- Locks a plug-on adapter under the lowest of three copper bars, whatever its width, without being set.
- Datum: height forward from the bar plane, z from the adapter's foot.
- Bar: face at height −0.2, lower edge at z 93.5, 90.5, 85.5, 80.5 or 75.5, corners rounded up to 1 mm.
- Bearings: slots 3.4 wide for a pivot at height 2.6, z 205, open to the front, in two walls 1.6 thick and 4.4 apart.
- Floor at height 2, slotted 4.6 wide from z 70 to 128. Cover at height 15; from z 241 to 249 a barb of the lead cap reaches back to height 9.8.
- A coil spring, Ø7 outside, Ø5.6 inside, 11.7 long when free and 7.5 when fitted, pushes back from the cover at z 180 with 10 N.
- Release: a screwdriver pushes backward at z 250 to 257, up to 4.1 mm off centre to one side, with at most 15 N.
- Holds a 50 N lift.
- Beside live parts, 20,000 a year.

Five widths with no setting call for five ledges on one swinging arm. The spring turns it until a tread lies on the bar's face or, with a 12 mm bar, the arm lies on the floor. The ledge just below the bar then stands 2.2 mm behind the face, past the rounded corner, with 0.6 mm of play below the edge. Full travel is 5.5°.

A lift pulls nearly in line with the pivot: 5 mm of offset over 112 mm, so friction above 0.045 holds it, helped by the spring. The arm is weakest just above the first ledge, 4.2 × 4 mm. On a 30 mm bar the pull passes 13 mm behind its middle, and 50 N bends it to about 55 MPa.

Above the pivot a paddle 5.5 mm wide reaches sideways to the screwdriver. With lever arms of 25 and 49 mm, release takes 5 to 8 N and about 5 mm. A tapered peg centres the spring.

The body is a flat profile with trunnions, so a plain two-plate injection mould makes it in insulating PA6-GF30 V0.

CAD program (OpenSCAD, mm):

```openscad
// Latch.

$fn = 96;

WALL = 2;
RIB = 1.6;
PLAY = 0.2;
BAR_PITCH = 60;
BAR_WIDTHS = [12, 15, 20, 25, 30];
TOP_BAR = 225.5;
BASE_H = 15;
LATCH_T = 4;
PIVOT_H = 2.6;
PIVOT_Z = 205;
PIVOT_D = 3;
CATCH = 2.2;
LATCH_REST = [128, 140];
COIL_Z = 180;
COIL_SEAT_H = 7.5;
COIL_D = 7;
COIL_PEG = [4, 2.2];
LEDGES = [for (width = BAR_WIDTHS) TOP_BAR - 2 * BAR_PITCH - width - 3 * PLAY];
LAST = len(LEDGES) - 1;
TURNS = [for (i = [0:LAST]) turn_at(i)];
LATCH_SWING = round((TURNS[LAST] + 0.3) * 10) / 10;
LATCH_END = LEDGES[LAST] - 4;
ARM_H = [9.5, 13];
PADDLE_H = [8.2, 10.7];
PADDLE_Z = [250.5, 257];
PADDLE_W = 5.5;
LATCH_SLOT = LATCH_T / 2 + PLAY;
CAP_SNAP = [241, 249];
eps = 0.1;

// The swing, in degrees, that has built up at ledge i.
function turn_at(i) = i < 0 ? 0 : turn_at(i - 1) + CATCH / (PIVOT_Z - LEDGES[i]) * 180 / PI;

function about(middle, half) = [middle - half, middle + half];

// A point in (height, z), turned so that what lies below the pivot comes forward.
function turned(point, pivot, a) =
    let (u = point[0] - pivot[0], v = point[1] - pivot[1])
    [pivot[0] + u * cos(a) - v * sin(a), pivot[1] + u * sin(a) + v * cos(a)];

function at_rest(h, z, pressed = LATCH_SWING) = turned([h, z], [PIVOT_H, PIVOT_Z], -pressed);

// A profile in (height, z), extruded across the width.
module across(xs) {
    translate([max(xs), 0, 0])
        rotate([90, 0, -90])
            linear_extrude(height = abs(xs[1] - xs[0]))
                children();
}

// A tapered peg that finds the latch spring's bore.
module coil_peg(x, h) {
    r = COIL_PEG[0] / 2;
    high = COIL_PEG[1];
    translate([x, -h, COIL_Z])
        rotate([90, 0, 0])
            rotate_extrude()
                polygon([[0, -eps], [r - 0.6, -eps], [r, 0], [r - 0.6, high], [0, high]]);
}

steps = [
    [0, LEDGES[0] - PLAY],
    for (i = [0:LAST])
        let (below = i < LAST ? LEDGES[i + 1] : LATCH_END,
             before = i > 0 ? TURNS[i - 1] : 0)
        each [at_rest(-PLAY - CATCH, LEDGES[i], before), at_rest(-PLAY, below - PLAY, TURNS[i])]
];
low = COIL_Z - COIL_D / 2 - 1;
high = COIL_Z + COIL_D / 2 + 1;
back = [
    [PADDLE_H[0], PADDLE_Z[1]],
    [PIVOT_H, PIVOT_Z + PIVOT_D],
    [WALL + 2 * PLAY, PIVOT_Z - PIVOT_D],
    [WALL, LATCH_REST[1]],
    [WALL, LATCH_REST[0] - 1],
    [0, LATCH_REST[0] - 10]
];
front = [
    at_rest(BASE_H, LATCH_END),
    at_rest(BASE_H - PLAY, LATCH_REST[1]),
    [ARM_H[0], low - WALL],
    [COIL_SEAT_H, low],
    [COIL_SEAT_H, high],
    [ARM_H[1], high + 6],
    [ARM_H[1], CAP_SNAP[0] - 4],
    [ARM_H[0], CAP_SNAP[0] - 1],
    [ARM_H[0], PADDLE_Z[1]]
];  // it dips under the cap's barb

module latch() {
    union() {
        across(about(0, LATCH_T / 2))
            polygon(concat(back, steps, front));
        across([-LATCH_T / 2, PADDLE_W - LATCH_T / 2])
            translate([PADDLE_H[0], PADDLE_Z[0]])
                square([PADDLE_H[1] - PADDLE_H[0], PADDLE_Z[1] - PADDLE_Z[0]]);
        across(about(0, LATCH_SLOT + RIB))
            translate([PIVOT_H, PIVOT_Z])
                circle(d = PIVOT_D);
        coil_peg(0, COIL_SEAT_H);
    }
}

latch();
```
